A network camera has to be held inside a sealed, tilting pod. The pod's base plate is the datum: z is the height above it, x the line of sight, and the tilt axis passes through x = y = 0.

- The camera weighs up to 0.28 kg. It has two M3 threads in its flat side, which lies at y = -30; they sit at x = 12 and 48, z = 46.8. The body extends from there toward +y.
- The base plate has M4 threads at (5, -45) and (55, -45).
- A shaft flange of 29 mm radius, 5 mm high, stands on the plate around the axis.
- The pod wall leans inward, from y = -62.5 at the plate to y = -53 at the roof, which is at z = 94.
- The camera is mounted first; the assembly is then screwed down from above.
- Tilting must not visibly roll the picture.

The camera's flat side lies just 1 mm outside the shaft flange, so the bracket can have its foot only on the far side, toward the pod wall. That also leaves both foot screws open from above with the camera already on.

The result is an angle with one fold: a 24 mm foot and a 66 mm upright, 70 mm wide. It is laser cut and bent from 5052 sheet, which takes the 2 mm inside radius.

Stiffness sets the 2 mm thickness. When the camera's 2.75 N acts across the upright at 46.8 mm, it turns by 2.75 x 46.8²/(2 x 70,000 x 46.7), about 0.05°. Sheet of 1 mm would turn eight times as far, 0.4°, and the picture would roll as the pod tilts.

Holes of 4.5 mm in the foot and 3.4 mm in the upright leave a little play to square the camera up before tightening.

The model, in CadQuery:

```python
"""Camera sled."""

import cadquery as cq

SIDES = (-1, 1)

GASKET_GAP = 0.8
SHEET = 2
SHEET_R = 2
POD_PLATE_T = 5
POD_RIM = POD_PLATE_T + GASKET_GAP
LENS_Z = 46
SLED_W, SLED_Y, SLED_H, CAMERA_X = 70, -30, 66, 30
SLED_PATH = [(SLED_Y - 24, 0), (SLED_Y, 0), (SLED_Y, SLED_H)]
SLED_SCREWS = [(CAMERA_X + s * 25, SLED_Y - 15) for s in SIDES]
CAMERA_SCREWS = [(CAMERA_X + s * 18, POD_RIM - POD_PLATE_T + LENS_Z) for s in SIDES]

sled = (
    cq.Workplane("YZ", origin=(CAMERA_X, 0, 0))
    .polyline(SLED_PATH + [(SLED_Y - SHEET, SLED_H), (SLED_Y - SHEET, SHEET), (SLED_Y - 24, SHEET)])
    .close()
    .extrude(SLED_W / 2, both=True)
)
sled = sled.edges(">Y and <Z").fillet(SHEET_R + SHEET)
sled = sled.edges(cq.selectors.NearestToPointSelector((CAMERA_X, SLED_Y - SHEET, SHEET))).fillet(SHEET_R)

sled = (
    sled.copyWorkplane(cq.Workplane("XY", origin=(0, 0, SHEET)))
    .pushPoints(SLED_SCREWS)
    .hole(4.5, SHEET)
    .copyWorkplane(cq.Workplane("XZ", origin=(0, SLED_Y - SHEET, 0)))
    .pushPoints(CAMERA_SCREWS)
    .hole(3.4, SHEET)
)

result = sled
```
